Please design the plate that closes the lower end of our gripper's housing and carries its motor. Datum: the housing's end face and the motor axis, z up, x forward.

The housing is 46 wide, flat 33 behind the axis, bowed to 27 in front. Its seat is 1.3 deep: flats at x = 21.5 and y = ±21.5, 45° corners 51 across the diagonals, rear end at x = −26.5. M3 threads sit at x = 20.6 and −25.5, y = ±19.4. The motor stands at z = 1 on a 22 mm pilot, with M3 screws on a 31 mm square. Its bearing's outer ring, 16 mm with an 18 mm flange, rests at z = −1 and pushes down with 132 N; the inner ring, 10.6 mm, turns. A 10 mm hub nose turns through the plate, and the hub's face turns at z = −3.3. Mount hooks pass upward at the rear, y = ±13.3 to ±20.5, 3 deep, their corners rounded 0.5. The motor sheds 9.4 W. 1,500 a year.

The plate has to centre the motor in the housing, back a bearing and pass heat, so I mill it from 6061-T6 and anodise it. The edge is 2.5 mm thick, which leaves 0.8 mm to the turning hub. A 1 mm register enters the housing's seat with 0.04 mm of play at the front and on each side.

A 22 mm recess, 2 mm deep, takes the motor's pilot, and its floor backs the bearing's outer ring. The floor is 1.5 mm thick. With the load at most 4.2 mm inside the recess wall, 132 N bends it with little more than 20 MPa. Inside 13.6 mm the floor drops another 0.4 mm, so the inner ring turns free. The 11 mm hole leaves 0.5 mm round the nose.

All eight screws sit flush in countersinks from below. Two rear notches, 8 wide and 3.3 deep, let the mount's hooks through.

CAD program (CadQuery, mm):

```python
"""Bottom plate. z = 0 is its outer face, so the housing's end face, the brief's datum, lies at z = 2.5."""

import math
import cadquery as cq

LEAD_IN = 0.3                                   # chamfer on the motor's recess and on the register
PLAY = 0.04                                     # play in the housing's seat, taken off the register
CLEARANCE = {2: 2.4, 2.5: 2.9, 3: 3.4, 4: 4.5}
COUNTERSINK = 6.3
WIDTH, REAR, FRONT, BOW, BOW_R, CORNER_R = 46, -33, 23, 4, 67, 1
PLATE_T = 2.5
REGISTER_H = 1
REGISTER_CUT = 0.2
PLATE_SCREWS = [(x, side * 19.4) for x in (20.6, -25.5) for side in (1, -1)]
HOOK_WAY, HOOK_WAY_Y, HOOK_WAY_R = (3.3, 8), 17, 1.5    # depth and width of the two ways in the bottom plate
MOTOR_GAP = 0.3
REGISTER_REAR = -26.5
SHAFT_GAP_D = 11
RING_RELIEF_H = 0.4
MOTOR_W = 42
MOTOR_DIAGONAL = 50
MOTOR_HOLES = 31
MOTOR_PILOT = 22
MOTOR_PILOT_H = 2
RING_SHOULDER_D = 13.6
MOTOR_POINTS = [(x * MOTOR_HOLES / 2, y * MOTOR_HOLES / 2) for x in (1, -1) for y in (1, -1)]


def both_sides(half):
    """The corners on the +y side, followed by their mirror images."""
    return half + [(x, -y, r) for x, y, r in reversed(half) if y]


def outline(corners):
    points = [c[:2] for c in corners]
    sketch = cq.Sketch().polygon(points + points[:1])
    for x, y, r in corners:
        sketch = sketch.reset().vertices(cq.selectors.NearestToPointSelector((x, y, 0))).fillet(r)
    return sketch.reset()


def plate_corners():
    return [(FRONT + 2 * BOW, 0, BOW_R), (FRONT, WIDTH / 2, CORNER_R), (REAR, WIDTH / 2, CORNER_R)]


def motor_corners(gap=0.0, r=2):
    side, bevel = MOTOR_W / 2 + gap, (MOTOR_DIAGONAL / 2 + gap) * math.sqrt(2)
    return [(side, bevel - side, r), (bevel - side, side, r), (side - bevel, side, r), (-side, bevel - side, r)]


def register_corners(play=PLAY):
    """A plate's register, or without play its seat in the housing."""
    *front, (x, y, r) = motor_corners(MOTOR_GAP + REGISTER_CUT - play, 3)
    return both_sides(front + [(REGISTER_REAR, y - x + REGISTER_REAR, r)])


def hook_ways():
    """Notches in the plate's rear edge; their outer corners lie beyond the plate."""
    depth, width = HOOK_WAY
    length = depth + HOOK_WAY_R + 0.2
    return (
        cq.Workplane("XY")
        .pushPoints([(REAR + depth - length / 2, side * HOOK_WAY_Y) for side in (1, -1)])
        .rect(length, width)
        .extrude(PLATE_T)
        .edges("|Z")
        .fillet(HOOK_WAY_R)
    )


# The outer face lies at z = 0, and the register enters the housing
register = (
    cq.Workplane("XY")
    .placeSketch(outline(register_corners()))
    .extrude(PLATE_T + REGISTER_H)
    .faces(">Z")
    .edges()
    .chamfer(LEAD_IN)
)
plate = (
    cq.Workplane("XY")
    .placeSketch(outline(both_sides(plate_corners())))
    .extrude(PLATE_T)
    .union(register)
)

# The pilot's floor backs the lower bearing's outer ring
plate = (
    plate.faces(">Z").workplane(origin=(0, 0, 0))
    .hole(MOTOR_PILOT, MOTOR_PILOT_H)
    .faces(">Z").edges(cq.selectors.RadiusNthSelector(-1)).chamfer(LEAD_IN)
    .faces(">Z").workplane(origin=(0, 0, 0))
    .hole(RING_SHOULDER_D, MOTOR_PILOT_H + RING_RELIEF_H)
    .faces(">Z").workplane(origin=(0, 0, 0))
    .hole(SHAFT_GAP_D)
)

plate = (
    plate.faces("<Z").workplane(origin=(0, 0, 0))
    .pushPoints(PLATE_SCREWS + MOTOR_POINTS)
    .cskHole(CLEARANCE[3], COUNTERSINK, 90)
    .cut(hook_ways())
)

result = plate
```
